Behind a drone's round body runs a spray boom, a 22 mm tube of 1.3 kg with its nozzles and hoses. This part holds it to the body's floor. Datum: the drone's upright axis, z = 0 at the floor's underside, y aft. The floor has four M4 nuts at radius 202, at 52, 74, 106 and 128° from x. The tube lies along x at y = 248 and rests at z = 0; two clamps hold it, each with two M4 screws from above, at (±215, 227) and (±215, 269). The tank's top is at z = −5, and leg fittings there reach out to radius 193, but round 20° and 140° to 215. Shocks reach 3 g, in spray and rain. One drone takes one, so 150 a year.

There are only 5 mm between floor and tank, so the part is a flat plate, 4 mm thick, which leaves 1 mm. The screws into the floor are countersunk from below for the same reason.

At 3 g each clamp carries 1.3 × 9.81 × 3 / 2 = 19 N, about 127 mm from the nearest nut: 2.4 N m. Across the window, each arm keeps two strips, together at least 39 mm wide, with 104 mm³. That gives 23 MPa even if they take the whole moment.

I use 7075, laser-cut, because the clamps' M4 threads have only the 4 mm of plate to hold in. It is black anodised, as bare 7075 pits in spray and rain. The inner edge runs at radius 193.5, just clear of the leg fittings. From there two arms reach out to the clamps.

CAD program (OpenSCAD, mm):

```openscad
// Boom plate. Lies between body and tank, and reaches out to the two clamps, here called saddles. z = 0 is the plate's underside, 4 mm below the floor's.

$fn = 96;

LEG_R = 171.5;
LEG_CAP_D = 42;
BOOM_Y = 248;
SADDLE_X = 215;
SADDLE_W = 20;
SADDLE_HOLE = 21;
BOOM_PLATE_T = 4;
BOOM_NUT_R = 202;
BOOM_NUT_ANGLES = [52, 74, 106, 128];
eps = 0.01;

function polar(r, a) = [r * cos(a), r * sin(a)];
function arc(r, from, to, n) = [for (i = [0:n]) polar(r, from + (to - from) * i / n)];

BOOM_SCREWS = [for (a = BOOM_NUT_ANGLES) polar(BOOM_NUT_R, a)];
SADDLE_SCREWS = [for (s = [1, -1], t = [1, -1]) [s * SADDLE_X, BOOM_Y + t * SADDLE_HOLE]];

inner = LEG_R + LEG_CAP_D / 2 + 1;
outer = BOOM_NUT_R + 13;
first = BOOM_NUT_ANGLES[0] - 4;
x = SADDLE_X;
w = SADDLE_W / 2 + 2;
reach = SADDLE_HOLE + 8;

module outline() {
    offset(r = -6) offset(delta = 6)        // inner corners
        offset(r = 6) offset(delta = -6)    // outer corners
            polygon(concat(
                [[x + w, BOOM_Y - reach], [x + w, BOOM_Y + reach], [x - w, BOOM_Y + reach]],
                arc(outer, first + 19, 180 - first - 19, 92),
                [[-x + w, BOOM_Y + reach], [-x - w, BOOM_Y + reach], [-x - w, BOOM_Y - reach]],
                arc(inner, 180 - first, first, 168)
            ));
}

module window() {
    offset(r = 5) offset(delta = -5)
        polygon([[134, 176], [198, 228], [198, 254], [114, 198]]);
}

module countersunk_hole(r, head_r) {
    translate([0, 0, -eps]) {
        cylinder(r = r, h = BOOM_PLATE_T + 2 * eps);
        cylinder(r1 = head_r + eps, r2 = r, h = head_r - r + eps);
    }
}

difference() {
    linear_extrude(BOOM_PLATE_T)
        difference() {
            outline();
            window();
            mirror([1, 0]) window();
            for (p = SADDLE_SCREWS)
                translate(p) circle(4 / 2);    // M4
        }
    for (p = BOOM_SCREWS)
        translate(p) countersunk_hole(4.5 / 2, 9 / 2);
}
```
